At the back of a robot arm's elbow a motor's end and plug stick out of an opening, and they need a cover, 300 a year. On the flat rear face, with v up from the elbow axis's height and u sideways from the middle, the opening spans u ±32 and v −70.5 to 2, the plug stands 12 mm proud within u ±14 and v −63.5 to −41, and M3 threads wait at u ±39.5, v −49 and −3. The elbow axis lies 53 mm in front of that face, and as the joint turns nothing may pass outside 104 mm from it; the cover is touched, seen and taken off for service, indoors.

The plug asks for 12 mm of depth and the swing limits the corners, so I make the cover 18 mm deep and bevel its edges. With a 2.2 mm wall it clears the plug by 3.8 mm. Its lowest rear edge lies √(71² + 68²) = 98 mm from the elbow axis, inside the 104.

It is moulded in ABS, which is tough, takes the arm's colour in the material and gives a closed shell with screw seats in one shot. The sides lean in by 0.6 mm over the first 9 mm, then by 7.4 mm over the next 9, so it leaves a plain two-part mould.

Each screw sits in a notch that opens to the side, on a floor 3 mm thick at the rim. The screws stay short, and the clamping force goes straight into the elbow instead of bending the shell. Outer creases are rounded to 3.5 mm.

The model, in FreeCAD:

```python
"""Elbow cover."""

import math
import FreeCAD as App
import Part
from FreeCAD import Vector


def arcs(outline):
    """Start, middle and end of each arc."""
    heads = [math.atan2(b[1] - a[1], b[0] - a[0]) - math.asin((b[2] - a[2]) / math.dist(a[:2], b[:2])) for a, b in zip(outline, outline[1:] + outline[:1])]
    found = []
    for (u, v, r), come, go in zip(outline, heads[-1:] + heads, heads):
        turn = (go - come) % math.tau
        found.append([(u + r * math.sin(t), v - r * math.cos(t)) for t in (come, come + turn / 2, come + turn)])
    return found


def sketch(z, outline):
    bends = [[Vector(u, v, z) for u, v in arc] for arc in arcs(outline)]
    edges = []
    for a, b in zip(bends, bends[1:] + bends[:1]):
        edges += [Part.Arc(*a).toShape(), Part.LineSegment(a[2], b[0]).toShape()]
    return Part.Wire(edges)


def inset(outline, by):
    return [(u, v, r - by) for u, v, r in outline]


def mirrored_u(half):
    """The right half, from the bottom up, and its mirror image."""
    return half + [(-u, v, r) for u, v, r in reversed(half) if u]


def polar(r, angle, centre=(0, 0)):
    return centre[0] + r * math.cos(math.radians(angle)), centre[1] + r * math.sin(math.radians(angle))


def lofted(sections):
    return Part.makeLoft([sketch(z, outline) for z, outline in sections], True, True)


COVER_FLOOR, COVER_WALL, COVER_ROUND, NOTCH = 3, 2.2, 3.5, 3.3
SCREW_CLEAR = 3.4  # M3
ELBOW_COVER, ELBOW_COVER_LEVELS = mirrored_u([(22, -64, 12), (33, -52, 12), (33, -1, 12)]), [(0, 0), (9, 0.6), (18, 8)]  # height, inset
ELBOW_COVER_SCREWS = [(y, z, 90 - math.copysign(90, y)) for y in (-39.5, 39.5) for z in (-49, -3)]  # u, v, way of the notch


def cover_body(outline, levels, wall):
    """The cover filled solid, or with a wall the room inside it."""
    ways = [Vector(b[0] - a[0], b[1] - a[1], 0).normalize() for a, b in zip(levels, levels[1:])] + [Vector(0, 1, 0)]
    inward = [Vector(-w.y, w.x, 0) for w in ways[:1] + ways]
    steps = [Vector(p[0], p[1], 0) + (a + b) * (wall / (1 + a.dot(b))) for p, a, b in zip(levels, inward, inward[1:])]
    body = lofted([(p.x if k else 0, inset(outline, p.y)) for k, p in enumerate(steps)])
    creases = [e for e in body.Edges if e.BoundBox.ZLength < 0.01 and e.CenterOfMass.z > 0.5]
    return body.makeFillet(COVER_ROUND - wall, creases)


def notches(screws, wall):
    """The recess for each screw head, open to the side and upward, away from the rim; with a wall, the boss round it."""
    shapes = [[(u, v, NOTCH + wall), (*polar(14, angle, (u, v)), NOTCH + wall + 1)] for u, v, angle in screws]
    return [lofted([(-1 if wall else COVER_FLOOR, s), (26, inset(s, -0.6))]) for s in shapes]


def cover(outline, levels, screws):
    room = cover_body(outline, levels, COVER_WALL).cut(notches(screws, 1.5))
    piece = cover_body(outline, levels, 0).cut(room).cut(notches(screws, 0))
    holes = [Part.makeCylinder(SCREW_CLEAR / 2, COVER_FLOOR, Vector(u, v, 0)) for u, v, _ in screws]
    return piece.cut(holes).removeSplitter()


result = cover(ELBOW_COVER, ELBOW_COVER_LEVELS, ELBOW_COVER_SCREWS)
Part.show(result)
```
